Design a robot arm's elbow, which carries the rolling forearm. Datum: the elbow axis at the arm's middle plane; x rearward, z up.

- Elbow reducer: seat 54 mm toward the lower arm, Ø88 pilot, twelve M4 on Ø102. The lower arm's face turns at 80 mm.
- Its motor: 60 mm square, parallel to the axis at x 31, z 45, from 16 mm on the arm side to 82 mm on the far side.
- Roll reducer: axis at z 85, seat at x −38 facing forward, Ø64 pilot, eight M3 on Ø74.
- Its motor: 40 mm square, at z 126, from x −5 to 95.
- Roll bearing ring: seat at x −94, Ø90 pilot, eight M4 on Ø108.
- Rear cover: at x 70, M4 at y ±54, z 109 and y ±52, z 0. Under it a plug panel, two M4 at z 4, 4 mm toward the lower arm and 14 mm away from it.
- Dowels: Ø4 and Ø3 on the screw circles of elbow and roll reducer, opposite their motors; Ø3 on the ring's, on the far side at z 85.
- Tool socket and air union: M12 × 1 in the far side, at x 44 and x 16, z 106.
- Limit switch: on the arm side, M4 at x ±8.5, z 83, and for its pins Ø6 at x 0, z 89.5, 6 mm deep, and z 81, 0.5 mm deep. Beside it an optional range stop, in holes Ø8 at x 48, z 68 and Ø6 at x 54.5, z 76.
- Earth wire: M4 in the far side, at x −22, z −32.
- User's equipment: four M6 on top.

Elbow torque peaks at 157 N·m. Wires pass through both reducers. Dust, oil mist; 600 a year.

Two crossing drives with their motors need a hollow box with true seats on several sides. At 600 a year I cast it in A356 in sand, on its side round one core, and machine it from five sides.

Walls are 5 mm where they only enclose. Where a reducer is screwed on they are thicker: 8 mm at the elbow reducer and 7 mm at the roll reducer. The front wall is 14 mm, because it takes the roll bearing's ring. Ring seat and roll reducer seat lie 56 mm apart and are both bored from the front, so they share one axis.

The barrel round the elbow reducer ends at 78 mm, 2 mm short of the lower arm. The far side is open at 64 mm, where a cap can cover the motor's tail, and the rear is open at 70 mm. Belts, plugs and screws are reached through these mouths. A window in the side leads to the roll reducer's rim. Bosses on top have M6 threads.

The model, in CadQuery:

```python
"""Elbow housing."""

import math
import cadquery as cq

ELBOW_OFFSET = 85
DRAFT = 1.2  # degrees, on sand castings
STOCK = 2  # cast on faces that are machined
LEAD_IN = 0.5
SLIP = 0.02  # comes off a pilot or journal that slides into its bore
PITCH = {3: 0.5, 4: 0.7, 6: 1, 12: 1}  # M12 x 1 for the tool socket and the air union
PORT_THREAD = 12
SEAT_WALL = 10
BARREL_END = 78
EARTH_EAR = (7, 12)
ELBOW_ROWS = [(-96, 61, 24, 147, 56, 54), (-60, 62, 20, 151, 50, 46), (-15, 62, 6, 153, 32, 42), (30, 62, -6, 153, 14, 42), (72, 62, -8, 153, 11, 42)]
ELBOW_FRONT, ELBOW_REAR, ELBOW_HALF, ELBOW_WALL, ELBOW_BARREL_R = -94, 70, 62, 5, 63
ELBOW_SEAT, ELBOW_MOTOR_ANGLE, ROLL_SEAT, ROLL_WALL, FRONT_WALL = 54, 55.5, -38, 7, 14
TOP_BOSSES, TOP_BOSS_R, TOP_BOSS_Z = [(-77, 0, 149), (-12, 14, 152), (60, 0, 153)], 8, 162  # x, half spacing of its holes, z of its blended root
ELBOW_SWITCH_PAD, ELBOW_WEB = [(-26, 56, 4), (15, 56, 4), (0, 80, 16)], [(5, 56, 4), (42, 40, 4), (42, 74, 4), (5, 72, 4)]
ELBOW_RIB, ELBOW_RIB_FACE = [(-8, 90, 4.5), (-8, 133.5, 4.5)], 66
ELBOW_SWITCH_HOLES, ELBOW_SWITCH_PINS = [(-8.5, 83), (8.5, 83)], [(0, 89.5, 6), (0, 81, 0.5)]  # pins: x, z, depth
ELBOW_LIMIT_BOSS, ELBOW_LIMIT_HOLES = [(50, 71, 13), (32, 48, 8), (46, 38, 8)], [(48, 68, 8), (54.5, 76, 6)]  # takes an optional range stop
SIDE_PLAN = [(-81, 53, 3), (-48, 53, 3), (-18.5, 95, 3), (-18.5, 133, 3), (-88, 133, 3), (-90, 62, 3)]
SIDE_SCREWS = [(-77, 130), (-21, 130), (-77, 98), (-21, 98), (-77, 55.5), (-50, 55.5)]
SIDE_SEAT = 63
SIDE_WINDOW = [(-56, 78, 13), (-56, 108, 13)]
REAR_SCREWS = [(y * side, z) for y, z in ((54, 109), (52, 0)) for side in (1, -1)]
ELBOW_CAP_SEAT = 64
ELBOW_CAP_FLANGE = [(0, 0, 60), (61, 14, 8), (61, 81, 8), (-12, 55, 34)]
ELBOW_MOUTH = [(0, 0, 49), (57, 19, 6), (57, 71.5, 6), (-10, 65, 12)]
ELBOW_CAP_SCREWS = [(0, -55), (-55, 0), (52, -18), (62, 83), (-30, 78)]
TOOL_OUTLET, AIR_OUTLET, ELBOW_EARTH = (44, 106), (16, 106), (-22, -32)
ROLL_RING_PILOT = 90 - SLIP
ROLL_RING_CIRCLE = 108
RING_DOWEL = (3, 5)  # clocks the ring, and with it the zero of the roll axis, to the housing
HOLLOW = {25: dict(d=110, circle=102, screw=4, screws=12, pin=180, spigot=88),
          17: dict(d=80, circle=74, screw=3, screws=8, pin=180, spigot=64)}
UP = (0, 0, 1)
NEAR = (0, -1, 0)
FAR = (0, 1, 0)
FRONT = (-1, 0, 0)
REAR = (1, 0, 0)
PANEL_SCREWS = [(-4, 4), (14, 4)]


def polar(radius, angle, centre=(0, 0)):
    return centre[0] + radius * math.cos(math.radians(angle)), centre[1] + radius * math.sin(math.radians(angle))


def ring(diameter, count, first=0, centre=(0, 0)):
    return [polar(diameter / 2, first + 360 * k / count, centre) for k in range(count)]


SIDE = cq.Plane.named("XZ")  # the middle plane of the arm; its normal points to the lower arm's side
ACROSS = cq.Plane.named("YZ")
LEVEL = cq.Plane.named("XY")
ROLL_AXIS = cq.Plane((0, 0, ELBOW_OFFSET), FAR, REAR)
MOTOR_X, MOTOR_Z = polar(1, ELBOW_MOTOR_ANGLE)
SEATS = {3: cq.Plane((0, -ELBOW_SEAT, 0), (MOTOR_X, 0, MOTOR_Z), NEAR),
         4: cq.Plane((ROLL_SEAT, 0, ELBOW_OFFSET), UP, FRONT)}


def at_x(x, spots):
    return [cq.Vector(x, s[0], s[1]) for s in spots]


def at_y(y, spots):
    return [cq.Vector(s[0], y, s[1]) for s in spots]


def at_z(z, spots):
    return [cq.Vector(s[0], s[1], z) for s in spots]


def facing(point, up):
    """The plane through a point that looks along up."""
    across = FAR if abs(cq.Vector(up).x) > 0.99 else REAR
    return cq.Plane(point, across, up)


def wrap(plane, offset, circles, grow=0):
    """The outline of a band round the circles, grown all round."""
    sketch = cq.Workplane(plane).workplane(offset=offset)
    discs = [((x, y), r + grow) for x, y, r in circles]
    if len(discs) == 1:
        centre, radius = discs[0]
        return sketch.moveTo(*centre).circle(radius)
    pairs = list(zip(discs, discs[1:] + discs[:1]))
    normals = [math.degrees(math.atan2(b[1] - a[1], b[0] - a[0]) - math.acos((ra - rb) / math.dist(a, b))) for (a, ra), (b, rb) in pairs]
    sketch = sketch.moveTo(*polar(discs[0][1], normals[-1], discs[0][0]))
    for k, ((a, ra), (b, rb)) in enumerate(pairs):
        come, go = normals[k - 1], normals[k]
        turn = (go - come) % 360
        sketch = sketch.threePointArc(polar(ra, come + turn / 2, a), polar(ra, come + turn, a)).lineTo(*polar(rb, go, b))
    return sketch.close()


def lean(depth, draft=DRAFT):
    return abs(depth) * math.tan(math.radians(draft))


def drafted(plane, circles, start, end, grow=0, edge=0, draft=DRAFT):
    """A body with that outline at start, which leans in toward end, where its edge is rounded."""
    outlines = [wrap(plane, start, circles, grow).val(), wrap(plane, end, circles, grow - lean(end - start, draft)).val()]
    body = cq.Workplane(obj=cq.Solid.makeLoft(outlines, True))
    if edge:
        body = body.faces(cq.selectors.DirectionMinMaxSelector(plane.zDir * (end - start))).edges().fillet(edge)
    return body


def prism(plane, circles, start, end, grow=0):
    return wrap(plane, start, circles, grow).extrude(end - start)


def rod(diameter, start, end, plane):
    return cq.Workplane(plane).workplane(offset=start).circle(diameter / 2).extrude(end - start)


def placed(tool, up, spots):
    """Copies of a tool, with its mouth at each spot."""
    return cq.Workplane().newObject([tool.val().moved(cq.Location(facing(spot, up))) for spot in spots])


def turned(up, spots, side):
    return placed(cq.Workplane("XZ").polyline([(0, 0), *side]).close().revolve(360, (0, 0, 0), (0, 1, 0)), up, spots)


def faced(up, centre, size, stock=STOCK + 1):
    """A flat of that size; all within stock above it goes."""
    return placed(cq.Workplane().box(*size, stock + 1, centered=(True, True, False)), up, [cq.Vector(*centre)])


def bored(up, spots, diameter, depth, fit=False):
    """A round seat with a flat floor; one that fits is H7 and has a lead-in."""
    radius = diameter / 2
    mouth = [(radius + LEAD_IN, 0), (radius, -LEAD_IN)] if fit else [(radius, 0)]
    return turned(up, spots, [*mouth, (radius, -depth), (0, -depth)])


def drilled(up, spots, *steps):
    """A hole in steps of diameter and depth, with a drill point at its end."""
    side, top = [], 0
    for diameter, depth in steps:
        side += [(diameter / 2, -top), (diameter / 2, -depth)]
        top = depth
    side.append((0, -top - side[-1][0] / math.tan(math.radians(59))))
    return turned(up, spots, side)


def reamed(up, spots, diameter, depth):
    return drilled(up, spots, (diameter, depth), (diameter - 0.2, depth + 1))


def tapped(up, spots, thread, depth):
    return drilled(up, spots, (thread, depth), (thread - PITCH[thread], depth + 2.5 * PITCH[thread]))


def reducer_seat_cuts(axis, size, wall):
    """The pilot bore, the dowel hole and the ring of threads that take a hollow reducer's case."""
    unit, seat = HOLLOW[size], SEATS[axis]
    dowel = seat.toWorldCoords(polar(unit["circle"] / 2, unit["pin"]))
    screws = [seat.toWorldCoords(spot) for spot in ring(unit["circle"], unit["screws"], 180 / unit["screws"])]
    return [bored(seat.zDir, [seat.origin], unit["spigot"], wall + 1, fit=True),
            reamed(seat.zDir, [dowel], unit["screw"], unit["screw"] + 0.5),
            tapped(seat.zDir, screws, unit["screw"], wall + 2)]


def screw_ear(spot, seat):
    """A lug for a screw, which reaches into the mouth under a motor cap."""
    radius, depth = EARTH_EAR
    root = cq.Vector(*spot) + cq.Vector(*spot).normalized() * 14
    return prism(SIDE, [(*spot, radius), (root.x, root.y, radius + 1)], -seat - STOCK - 2, depth - seat)


def elbow_section(row, wall=0):
    """A section across the roll axis; top and bottom are crowned, for draft."""
    x, half, bottom, top, low, high = row
    under, over = bottom + low + lean(half - low, 2), top - high - lean(half - high, 2)
    circles = [(low - half, under, low), (0, bottom + low, low), (half - low, under, low), (half - high, over, high), (0, top - high, high), (high - half, over, high)]
    return wrap(ACROSS, x, circles, -wall).val()


def elbow_loft(rows, wall=0):
    return cq.Workplane(obj=cq.Solid.makeLoft([elbow_section(row, wall) for row in rows]))


def top_boss_holes():
    return [(x, y) for x, half, _ in TOP_BOSSES for y in sorted({-half, half})]


def elbow_blank():
    barrel = [(0, 0, ELBOW_BARREL_R)]
    blank = (
        drafted(SIDE, barrel, 0, BARREL_END + STOCK, grow=1)
        .union(drafted(SIDE, barrel, 0, -ELBOW_HALF - 1, grow=1, edge=2))
        .union(elbow_loft(ELBOW_ROWS))
        .union(drafted(SIDE, SIDE_PLAN, 20, SIDE_SEAT + STOCK, grow=1.5))
        .union(drafted(SIDE, ELBOW_RIB, 20, ELBOW_RIB_FACE, grow=0.9, edge=1.5))
    )
    for outline in (ELBOW_SWITCH_PAD, ELBOW_WEB, ELBOW_LIMIT_BOSS):
        blank = blank.union(drafted(SIDE, outline, ELBOW_HALF - 4, BARREL_END + STOCK, grow=0.5))
    blank = blank.union(drafted(SIDE, ELBOW_CAP_FLANGE, -30, -ELBOW_CAP_SEAT - STOCK, grow=0.8))
    blank = blank.union(drafted(SIDE, [(*AIR_OUTLET, 11), (*TOOL_OUTLET, 11)], 4 - ELBOW_HALF, -ELBOW_CAP_SEAT - STOCK))
    for x, half, root in TOP_BOSSES:
        outline = [(x, -half, TOP_BOSS_R), (x + 0.6, 0, TOP_BOSS_R), (x, half, TOP_BOSS_R), (x - 0.6, 0, TOP_BOSS_R)] if half else [(x, 0, TOP_BOSS_R)]
        blank = blank.union(drafted(LEVEL, outline, TOP_BOSS_Z - 20, TOP_BOSS_Z + STOCK, grow=1.5, draft=4))
        blank = blank.union(drafted(LEVEL, outline, root - 4, root + 2.5, grow=6.6, draft=45))
    return blank


def elbow_room():
    lift, roll, inner = HOLLOW[25], HOLLOW[17], ELBOW_SEAT - SEAT_WALL + 2
    room = (
        elbow_loft(ELBOW_ROWS, ELBOW_WALL)
        .cut(rod(200, ELBOW_FRONT - 5, ELBOW_FRONT + FRONT_WALL, ROLL_AXIS))
        .cut(rod(200, ROLL_SEAT - STOCK, ROLL_SEAT + ROLL_WALL, ROLL_AXIS))
        .cut(rod(2 * ELBOW_BARREL_R, inner, BARREL_END, SIDE))
        .cut(prism(SIDE, SIDE_PLAN, SIDE_SEAT - 11, BARREL_END))
    )
    for y, z in REAR_SCREWS:
        room = room.cut(prism(ACROSS, [(y, z, 6), (1.2 * y, z - 3, 9)], ELBOW_REAR - 16, ELBOW_REAR + 5))
    (left, height), (right, _) = PANEL_SCREWS
    return (
        room
        .cut(prism(ACROSS, [(left, height, 6), (left, -height, 7), (right, -height, 7), (right, height, 6)], ELBOW_REAR - 14, ELBOW_REAR + 5))
        .union(rod(2 * ELBOW_BARREL_R - 14, ELBOW_WALL + 1 - ELBOW_HALF, inner, SIDE))
        .union(rod(lift["spigot"] - 2 * STOCK - 1, 0, BARREL_END, SIDE))
        .union(rod(lift["d"] - 2 * STOCK, ELBOW_SEAT + STOCK, BARREL_END + STOCK + 1, SIDE))
        .union(rod(ROLL_RING_PILOT - 2 * STOCK - 1, ELBOW_FRONT - STOCK - 3, ROLL_SEAT - STOCK, ROLL_AXIS))
        .union(rod(roll["spigot"] - 2 * STOCK - 1, ROLL_SEAT - 5, 0, ROLL_AXIS))
        .union(prism(SIDE, ELBOW_MOUTH, -ELBOW_CAP_SEAT - STOCK - 1, -30))
        .cut(screw_ear(ELBOW_EARTH, ELBOW_CAP_SEAT))
        .union(prism(SIDE, SIDE_WINDOW, 30, SIDE_SEAT + STOCK + 1))
    )


def elbow_cuts():
    return [
        # barrel rim and pads
        faced(NEAR, (0, -BARREL_END, 16), (134, 164)),
        # reducer 3 well
        bored(NEAR, at_y(-BARREL_END, [(0, 0)]), HOLLOW[25]["d"] + 1, BARREL_END - ELBOW_SEAT),
        *reducer_seat_cuts(3, 25, SEAT_WALL - 2),
        # limit switch screws and pins
        tapped(NEAR, at_y(-BARREL_END, ELBOW_SWITCH_HOLES), 4, 8),
        *(drilled(NEAR, at_y(-BARREL_END, [pin]), (6, pin[2])) for pin in ELBOW_SWITCH_PINS),
        # range stop seat
        *(drilled(NEAR, at_y(-BARREL_END, [hole]), (hole[2], 9)) for hole in ELBOW_LIMIT_HOLES),
        # side plate screws
        tapped(NEAR, at_y(-SIDE_SEAT, SIDE_SCREWS), 4, 7.1),
        # cap seat, cap screws and earth screw
        faced(FAR, (4, ELBOW_CAP_SEAT, 28), (140, 184)),
        tapped(FAR, at_y(ELBOW_CAP_SEAT, ELBOW_CAP_SCREWS), 4, 11.5),
        tapped(FAR, at_y(ELBOW_CAP_SEAT, [ELBOW_EARTH]), 4, 9),
        # tool socket and air union
        tapped(FAR, at_y(ELBOW_CAP_SEAT, [TOOL_OUTLET, AIR_OUTLET]), PORT_THREAD, 10),
        # roll ring seat, pilot and dowel
        faced(FRONT, (ELBOW_FRONT, 0, ELBOW_OFFSET), (130, 130), 5),
        bored(FRONT, at_x(ELBOW_FRONT, [(0, ELBOW_OFFSET)]), round(ROLL_RING_PILOT), FRONT_WALL + 1, fit=True),
        reamed(FRONT, at_x(ELBOW_FRONT, [(ROLL_RING_CIRCLE / 2, ELBOW_OFFSET)]), *RING_DOWEL),
        # reducer 4 seat
        bored(FRONT, at_x(ROLL_SEAT - STOCK, [(0, ELBOW_OFFSET)]), HOLLOW[17]["d"] + 2, STOCK),
        *reducer_seat_cuts(4, 17, ROLL_WALL),
        # rear cover seat, rear cover and plug panel screws
        faced(REAR, (ELBOW_REAR, 0, 72), (132, 166), 5),
        tapped(REAR, at_x(ELBOW_REAR, REAR_SCREWS + PANEL_SCREWS), 4, 9),
        # top bosses and user screws
        faced(UP, (-8, 0, TOP_BOSS_Z), (160, 48), 4),
        tapped(UP, at_z(TOP_BOSS_Z, top_boss_holes()), 6, 7),
        # roll ring screws
        tapped(FRONT, at_x(ELBOW_FRONT, ring(ROLL_RING_CIRCLE, 8, 22.5, (0, ELBOW_OFFSET))), 4, 8),
    ]


housing = elbow_blank().cut(elbow_room()).cut(prism(SIDE, SIDE_PLAN, SIDE_SEAT, SIDE_SEAT + STOCK + 1, grow=2))
for tool in elbow_cuts():
    housing = housing.cut(tool)

result = housing
```
